Inside a pool cleaner, a shaft's two bearings, two gear pins and the end of a rod lie half sunk in the body, whose ribs end at the height of their common axis plane; this piece holds them all down. From the outer bearing's centre, the other bearing is 53 mm inboard, both being 24 mm across and 6 mm wide; the 6 mm pins lie 31.3 and 61.3 mm behind and the 6.35 mm rod 82.9 mm behind, all starting 34 mm inboard and resting on ribs at 39 and 62.7 mm, with gears turning beyond 64 mm and one gear's 16 mm hub reaching back to the inboard bearing. The body's side wall is 5 mm outboard and the shell 30 mm above. Ahead of the outer bearing the body's floor curves up, to 7 mm below the axis plane at 18.5 mm, so the screw boss there ends 6.2 mm above that plane. A jammed wheel lifts the outer bearing with about 56 N, and the water is chlorinated; 20,000 a year are needed, and it must come off with a screwdriver.

One plate holds everything, so assembly needs one lift and five screws. It is 2.5 mm ASA, injection moulded, with half-round humps over the bearings, pins and rod. The core forms the half seats from below, so the tool needs no side cores.

The outer bearing carries the load that matters. Screws stand 18.5 mm ahead of it and 19.5 mm behind, so each takes about half of the 56 N. With a screw on one side only, the plate would hinge open there. The front screw has its own narrow lug, 6.2 mm above the plate's underside.

Lips 1.8 mm deep on both sides of each bearing seat keep the bearings from wandering along the shaft. The plate ends 0.3 mm short of the turning gears; only the inboard bearing's lip reaches over a gear's hub, which it clears by 2.3 mm.

The model, in CadQuery:

```python
"""Retainer. The outer bearing's centre lies at (-106, -70, 0); +x is inboard, +y behind and +z up."""

import cadquery as cq

DRAFT = 0.6
WALL = 2.5
RIB = 2.0
GAP = 0.2  # between moulded pieces that slide or run
MODULE = 1.25
PINION_Z = 10
PINION_SHIFT = 0.4
IDLER_Z = 24
DRIVE_Z = 26
RING_Z = 122
SHAFT_Y = -MODULE * (RING_Z - PINION_Z) / 2
IDLER_2_Y = SHAFT_Y + MODULE * (DRIVE_Z + IDLER_Z) / 2
IDLER_1_Y = IDLER_2_Y + MODULE * IDLER_Z
MESH_PLAY = 0.15  # the play of bores and saddles opens these meshes again
TURBINE_Y = IDLER_1_Y + MODULE * ((IDLER_Z + PINION_Z) / 2 + PINION_SHIFT) - MESH_PLAY
ROD_D = 6.35
MAIN_ROD = (-72, 96)
PIN_D = 6
PIN_X = MAIN_ROD[0]
BEARING_D = 24
SMALL_BEARING = (12, 15.8, 6)  # 6901: bore, inner ring, width
STUB_BEARINGS = (-56, -109)  # faces toward -x
SLIDE_H = 6  # half height of the cleaner's steering slide; with GAP it sets the height of the front screw's boss
DECK = SLIDE_H + GAP
FRONT_SCREW_Y = -88.5  # a screw stands ahead of the outer bearing, which the drive lifts
PIN_RIBS, SADDLE_Y = (-43.3, -67), (-52, 23)
RETAINER_SCREWS = [(-55, -24), (-55, SADDLE_Y[1]), (-104, -50.5), (-55, -50.5)]
LUG_SCREW, LUG_W = (STUB_BEARINGS[1] + SMALL_BEARING[2] / 2, FRONT_SCREW_Y), 8.6
SCREW_D = 3.5


def outline(corners):
    """A closed wire through corners (u, v) or (u, v, radius)."""
    wire = cq.Wire.makePolygon([cq.Vector(c[0], c[1], 0) for c in corners], close=True)
    for corner in corners:
        if len(corner) > 2:
            point = cq.Vector(corner[0], corner[1], 0)
            vertex = min(wire.Vertices(), key=lambda v: (v.Center() - point).Length)
            wire = wire.fillet2D(corner[2], [vertex])
    return cq.Workplane("XY").add(wire).toPending()


def turned_x(corners, y=0.0):
    """A solid of revolution about a line along x, from corners (radius, x)."""
    return (
        outline([(x, r, *fillet) for r, x, *fillet in corners])
        .revolve(360, (0, 0, 0), (1, 0, 0))
        .rotate((0, 0, 0), (1, 0, 0), -90)
        .translate((0, y, 0))
    )


def retainer_seats():
    """Half seats for the stub shaft's bearings, the idler pins and the main rod."""
    seat, lip, width = BEARING_D / 2, BEARING_D / 2 - 1.8, SMALL_BEARING[2]
    inner, outer = STUB_BEARINGS[0], STUB_BEARINGS[1]
    steps = [(0, outer - 2), (lip, outer - 2), (lip, outer - 0.05), (seat, outer), (seat, outer + width), (lip, outer + width + 0.05), (lip, outer + width + 2), (seat, outer + width + 2.1)]
    steps += [(seat, inner - 2.1), (lip, inner - 2), (lip, inner - 0.05), (seat, inner), (seat, inner + width), (lip, inner + width + 0.05), (lip, inner + width + 3), (0, inner + width + 3)]
    seats = [turned_x(steps, SHAFT_Y)]
    for y, d in ((IDLER_1_Y, PIN_D), (IDLER_2_Y, PIN_D), (TURBINE_Y, ROD_D)):
        start = PIN_X - GAP
        seats.append(cq.Workplane("YZ", origin=(start, y, 0)).circle(d / 2 + 0.05).extrude(PIN_RIBS[0] + 2 - start))
    return seats


def make_retainer():
    """Holds the main rod, the idler pins and the stub shaft's bearings in their saddles."""
    inner, outer, edge, hump = STUB_BEARINGS[0] + 8, STUB_BEARINGS[1] - 1.6, PIN_RIBS[0] + RIB / 2, BEARING_D / 2 + WALL
    (x, y), step, waist, back = LUG_SCREW, SADDLE_Y[0] + 1, RETAINER_SCREWS[2][1] + 6, RETAINER_SCREWS[1][1] + 6
    front, boss = SHAFT_Y - hump - 2, SHAFT_Y - hump - 0.05
    plan = [(outer, boss), (x + 6, boss), (x + 8, front, 1), (inner, front, 1), (inner, step, 1), (edge, step, 1), (edge, back, 3), (PIN_X - 4, back, 3), (PIN_X - 4, waist, 3), (outer, waist, 3)]

    retainer = turned_x([(0, outer + 0.1), (hump, outer + 0.4, 1), (hump, inner - 0.4, 1), (0, inner - 0.1)], SHAFT_Y)
    for pin_y in (IDLER_1_Y, IDLER_2_Y, TURBINE_Y):
        retainer = retainer.union(turned_x([(0, PIN_X - 2.7), (5.6, PIN_X - 2.5, 1.5), (5.6, edge - 0.3, 0.5), (0, edge - 0.1)], pin_y))
    retainer = retainer.intersect(cq.Workplane("XY").box(250, 200, 50, centered=(True, True, False)))
    retainer = retainer.union(outline(plan).extrude(WALL, taper=DRAFT))

    # The front screw's lug lies high, because the body's floor curves up there and the boss needs the depth
    lug = [(y - 3.4, DECK), (boss - 0.1, DECK), (boss - 0.03, 0), (SHAFT_Y, 0), (SHAFT_Y, DECK + WALL), (y - 3.3, DECK + WALL)]
    sides = (
        cq.Workplane("XY", origin=(x, (y - 4 + SHAFT_Y) / 2, 0))
        .rect(LUG_W, SHAFT_Y - y + 4)
        .extrude(DECK + WALL, taper=DRAFT)
    )
    retainer = retainer.union(
        cq.Workplane("YZ", origin=(x, 0, 0)).polyline(lug).close().extrude(LUG_W, both=True).intersect(sides)
    )

    for seat in retainer_seats():
        retainer = retainer.cut(seat)
    screws = cq.Workplane("XY", origin=(0, 0, -0.1)).pushPoints(RETAINER_SCREWS + [LUG_SCREW])
    return retainer.cut(screws.circle(SCREW_D / 2 + GAP).extrude(DECK + WALL + 0.2))


result = make_retainer()
```
